Under each steering turntable of the cart, two lugs hold a 50 mm rocker pin that lies along the direction of travel. The wheel cradle hangs on that pin and tilts by 3° each way.

With the pin's axis as datum, the turntable's underside is 59 above. The cradle's top plate is 61 below and swings about the axis. Along the pin, the cradle's bush flanges reach 119 from the middle; outwards there is room to 150. A keeper plate on one outer face stops the pin from turning and drifting; its two M8 screws sit at ±35, 30 above the axis.

The pin loads each lug with 18 kN upwards. Driving pushes up to 20 kN along the pin onto one lug. It acts at the floor, 262 below the pin, so it also raises that lug's upward load to 38 kN. Painted, greased, wet floor below. Two turntables a cart, 30 carts: 120 lugs a year.

The thrust along the pin governs, since it bends one lug about its weld: 20 kN x 59 mm = 1.2 kN m. A root 130 wide and 25 thick has 13.5 cm³, so it sees 87 MPa. The same thrust tips the cradle and, with the lugs' middles 265 mm apart, adds 20 kN x 262 / 265 = 20 kN to that lug's 18 kN upwards. These 38 kN bring 12 MPa more to the root, 99 MPa in all, and press on the bore with only 38 kN / (50 x 25 mm) = 30 MPa. S355 plate is ample and welds well.

Below, the lug ends in an arc of 48 mm radius about the pin. The cradle's plate swings about the same axis, so the gap stays 13 mm at every tilt. Straight flanks run up from the arc to the wide root.

Laser cutting gives the outline. The 50 mm bore is finished only after welding, so that both lugs of a turntable line up, and has a 1 mm lead-in for the pin. Every lug has both keeper threads, so one piece serves either end.

CAD program (build123d, mm):

```python
"""Turntable lug. The origin is on the pin's axis, in the lug's inner face, 120 from the middle; Y is up and Z runs outwards along the pin."""

import math
from build123d import *

LEAD_IN = 1  # chamfer at the mouth of a milled bore
SEAT_Z = 410
PLATE_T = 25
PIN_D = 50
PIN_Z = 283
LUG_R = 48
LUG_TOP_W = 130
KEEPER_SCREW = (35, 30)
RING_H = 55
RING_PILOT = 2
SEAT_PILOT = 5
RING_Z = SEAT_Z + SEAT_PILOT - RING_H
TABLE_T = 20
TABLE_Z = RING_Z + RING_PILOT - TABLE_T
UP = (0, 0, 1)
HANG = (Align.CENTER, Align.CENTER, Align.MAX)


def stand(at, z=UP, x=None):
    return Location(Plane(origin=at, z_dir=z, x_dir=x))


def polar(r, degrees):
    return r * math.cos(math.radians(degrees)), r * math.sin(math.radians(degrees))


def eye_outline(r, left, right):
    """A lug: a round end of radius r about the origin, with tangents up to the two ends of its root."""
    touch = [polar(r, math.degrees(math.atan2(y, x) + way * math.acos(r / math.hypot(x, y)))) for (x, y), way in ((left, 1), (right, -1))]
    with BuildSketch() as outline:
        with BuildLine():
            Polyline(touch[1], right, left, touch[0])
            ThreePointArc(touch[0], (0, -r), touch[1])
        make_face()
    return outline.sketch


def holes(d, places, depth=None):
    with Locations(*places):
        Hole(d / 2, depth)


def led_in(d, points, z, depth=None, way=UP):
    """Bores with a lead-in chamfer, from a face at that height that looks that way."""
    with Locations(*[stand((*p, z), way) for p in points]):
        Hole(d / 2, depth)
        Cone(d / 2 - LEAD_IN, d / 2 + LEAD_IN, 2 * LEAD_IN, align=HANG, mode=Mode.SUBTRACT)


with BuildPart() as part:
    extrude(eye_outline(LUG_R, (-LUG_TOP_W / 2, TABLE_Z - PIN_Z), (LUG_TOP_W / 2, TABLE_Z - PIN_Z)), PLATE_T, dir=UP)
    led_in(PIN_D, [(0, 0)], PLATE_T)
    holes(8, [(s * KEEPER_SCREW[0], KEEPER_SCREW[1]) for s in (-1, 1)])

result = part.part
```
